On each side of a laboratory cabinet's stand, a top rail joins a front and a rear post, both 45 mm square, whose facing sides are 675 mm apart. A 5 mm plate lies along its top and carries the cabinet's side wall 47 mm inward of the rail's centre line; two M8 bolts come down through cabinet and plate on that centre line, 72.5 and 602.5 mm from the rear post, and must stay tight without deforming the rail. Cabinet and stand weigh 280 kg, of which each rail takes at most half, 1,370 N, spread along its length; 800 rails are needed a year.

The wall's load sits 47 mm off the rail's centre, so the rail is twisted as well as bent, and a closed tube suits both. I take stock S235 tube, 40 wide, 20 high and 2 mm thick, sawn to 675 mm, drilled, welded between the posts and powder coated.

Taken as simply supported, it bends with 1,370 x 675 / 8 = 116 N m. On a section modulus of 1,340 mm³ that is 86 MPa, against a yield of 235. The twist at each end, 1,370 x 47 / 2 = 32 N m, adds about 12 MPa of shear.

An M8 bolt tightened across the whole tube would squeeze its thin walls together. So the upper wall has 9 mm holes, and the lower wall has 13.5 mm holes under them. A 13 mm sleeve goes in from below and bears on the upper wall. At 20 mm long it stands 2 mm out of the rail, so the nut clamps the upper wall only.

The model, in CadQuery:

```python
"""Top rail. Spacers go in from below, so that the base bolts clamp the upper wall only.

The rail is drawn with z running forward from the rear post's face, and y pointing up.
"""

import cadquery as cq

POST = 45
TUBE_R = 3
FRONT_POST_Y, REAR_POST_Y = -745, -25
RAIL = 40
TOP_RAIL = 20
TUBE_WALL = 2
RAIL_LENGTH = REAR_POST_Y - FRONT_POST_Y - POST
SPACER = (8.4, 13, 20)
PANEL_Y = REAR_POST_Y - POST / 2

BASE_BOLTS = [(0, PANEL_Y - y) for y in (-650, -120)]


def tube(w, h, wall, length):
    """Stock rectangular tube along z."""
    outer = cq.Workplane("XY").rect(w, h).extrude(length).edges("|Z").fillet(TUBE_R + 1)
    inner = (
        cq.Workplane("XY")
        .rect(w - 2 * wall, h - 2 * wall)
        .extrude(length)
        .edges("|Z")
        .fillet(TUBE_R + 1 - wall)
    )
    return outer.cut(inner)


def holes(y, d, depth):
    return (
        cq.Workplane("XZ", origin=(0, y, 0))
        .pushPoints(BASE_BOLTS)
        .circle(d / 2)
        .extrude(depth)
    )


rail = (
    tube(RAIL, TOP_RAIL, TUBE_WALL, RAIL_LENGTH)
    .cut(holes(TOP_RAIL / 2, 9, TUBE_WALL))
    .cut(holes(-TOP_RAIL / 2, SPACER[1] + 0.5, -TUBE_WALL))
)

result = rail
```
